The charging cord of a toy drone ends in a small two-pin socket, and this piece makes a handle of it and protects the cord where it leaves. Taking the socket's mouth as zero, the nylon housing is 5.4 x 4.2 mm and runs back 8 mm; a 2 mm round cord runs from its rear on the same axis. The mouth must stay open for the battery's plug. Fingers will push and pull on it at every charge, and the cord will be bent sharply right behind it. Indoor use, 200,000 a year.

Soft PVC is injection moulded over the finished socket and cord end, with the mould's steel closing the mouth. That removes an assembly step and leaves no gap round the cord.

The body is 8.1 x 6.9 mm at the mouth and 10 mm long, which leaves 1.1 to 1.35 mm round the housing and 2 mm behind it. It narrows slightly behind the first 2 mm, so fingers have an edge to push on. That edge faces the cord and gives no hold in unplugging, when fingers grip the soft sides by friction alone.

Behind the body a 5 mm tail tapers from 5.4 to 4.4 mm over three round ribs. The ribs let it flex, so the cord bends gradually and not at one point.

The housing's sides are plain and its mouth is open, so in unplugging only the boot's grip and the cord's wires keep the socket inside. That pull needs testing on first samples.

The part in FreeCAD (millimetres):

```python
"""Socket boot. Moulded over the charger's socket and the end of the cord."""

import math

import FreeCAD as App
import Part
from FreeCAD import Vector

SOCKET = (5.4, 4.2, 8)
BOOT, BOOT_TAIL = (8.1, 6.9, 10), 5
CORD_D = 2


def rounded_rectangle(width, height, radius, z):
    """A wire centred on the z axis, counterclockwise from its right side."""
    x, y = width / 2 - radius, height / 2 - radius
    arcs = []
    for k, (cx, cy) in enumerate(((x, y), (-x, y), (-x, -y), (x, -y))):
        circle = Part.Circle(Vector(cx, cy, z), Vector(0, 0, 1), radius)
        arcs.append(Part.ArcOfCircle(circle, k * math.pi / 2, (k + 1) * math.pi / 2))
    edges = []
    for k, arc in enumerate(arcs):
        edges.append(Part.LineSegment(arcs[k - 1].EndPoint, arc.StartPoint).toShape())
        edges.append(arc.toShape())
    return Part.Wire(edges)


def ribbed_tail(start, length, first_d, last_d):
    """A cord's bend relief along +z: three round ribs on a tapering sleeve."""
    sleeve = Part.makeCone(first_d / 2 - 0.5, last_d / 2 - 0.4, length, Vector(0, 0, start))
    ribs = []
    for k in range(3):
        radius = (first_d + (last_d - first_d) * k / 2) / 2
        z = start + (k + 0.7) * (length - 0.3) / 3
        rib = Part.makeCylinder(radius, 1.1, Vector(0, 0, z - 1.1 / 2))
        rims = [e for e in rib.Edges if isinstance(e.Curve, Part.Circle)]
        ribs.append(rib.makeFillet(0.45, rims))
    return sleeve.multiFuse(ribs).removeSplitter()


def boot_skin():
    width, thickness, length = BOOT
    sections = []
    for z, less, corner in ((0, 0, 0.6), (2, 0, 0.6), (2.8, 0.35, 0.7), (length - 1.5, 0.45, 0.8), (length, 1.7, 1.2)):
        sections.append(rounded_rectangle(width - less, thickness - 0.7 * less, corner, -z))
    body = Part.makeLoft(sections, True, True)
    tail = ribbed_tail(length, BOOT_TAIL, 5.4, 4.4).rotated(Vector(0, 0, 0), Vector(1, 0, 0), 180)
    return body.fuse(tail).removeSplitter()


socket = Part.makeBox(*SOCKET, Vector(-SOCKET[0] / 2, -SOCKET[1] / 2, -SOCKET[2]))
cord = Part.makeCylinder(CORD_D / 2, BOOT[2] + BOOT_TAIL, Vector(0, 0, -BOOT[2] - BOOT_TAIL))

result = boot_skin().cut(socket).cut(cord).removeSplitter()
Part.show(result)
```
